Three sheaves of a rope block turn on one fixed pin, which a crew must be able to drive out with a mallet. 200 a year; salt water.

Positions run along the axis from the floor of the recess for the pin's head.

- Recess: 26.6 mm square, corners of 3.5 mm radius; a cover closes it 12.6 mm above the floor. The pin must not turn.
- Steel straps, 6.5 mm thick, carry the pin at 13.9, 65.3, 105.6 and 156.9 mm. Their holes are about 25.1 mm.
- Bronze bushes, 25 mm bore and 30.5 mm long, are centred at 34.4, 85.4 and 136.4 mm. They need 0.1 to 0.3 mm of play.
- A second cover lies at 183.4 mm. Drying wood and scatter can bring it 4 mm closer.
- Loose sheaves may sit 4 mm off line when the pin goes in.
- Load: up to 8.56 kN on an outer sheave, double at proof.

Salt water and a bare running surface point to stainless steel 316. The pin is turned from 32 mm bar and its head milled to 26 mm across flats. The bar's own round cuts the corners, which clears the recess's radii. The head is 12 mm high, 0.6 mm under its cover, and the square stops it turning.

The shaft is 24.8 mm, 0.2 mm under the bushes' bore. The worst load sits 20.5 mm from one strap and 30.9 mm from the next. As a point load on that span alone, it gives 105 Nm, or 70 MPa. Proof doubles this to 140 MPa, under the steel's yield of about 205.

The shaft is 179.4 mm long, which leaves the 4 mm of end room asked for. Its last 12 mm taper by 4 mm on the radius, so the point enters a sheave that hangs off line. The taper starts beyond the last strap, which therefore bears on the full diameter.

CAD program (OpenSCAD, mm):

```openscad
// Pin.

$fn = 96;

CHEEK_T = 32;
PARTITION_T = 19;
SLOT_W = 32;
PIN_HOLE = 25;
PIN_PLAY = 0.2;
PIN_POINT = 4;  // off the radius, and over what length: the point draws straps and sheaves into line
PIN_TAPER = 12;
PIN_END_ROOM = 4;  // under the far cover, for the wood to shrink
HEAD_D = 32;
HEAD_FLATS = 26;
HEAD_T = 12;
SOCKET_PLAY = 0.6;
COVER_SUNK = 1;
PITCH = SLOT_W + PARTITION_T;
CHEEK_Z = SLOT_W / 2 + PITCH;
OUTSIDE_Z = CHEEK_Z + CHEEK_T;
SOCKET_DEPTH = COVER_SUNK + SOCKET_PLAY + HEAD_T;
PIN_D = PIN_HOLE - PIN_PLAY;
PIN_L = 2 * OUTSIDE_Z - SOCKET_DEPTH - COVER_SUNK - PIN_END_ROOM;

eps = 0.01;

// The underside of the square head is z = 0
module head() {
    linear_extrude(HEAD_T)
        intersection() {
            circle(d = HEAD_D);
            square(HEAD_FLATS, center = true);
        }
}

module shank() {
    rotate_extrude()
        polygon([
            [0, eps],
            [0, -PIN_L],
            [PIN_D / 2 - PIN_POINT, -PIN_L],
            [PIN_D / 2, PIN_TAPER - PIN_L],
            [PIN_D / 2, eps],
        ]);
}

module pin() {
    union() {
        head();
        shank();
    }
}

pin();
```
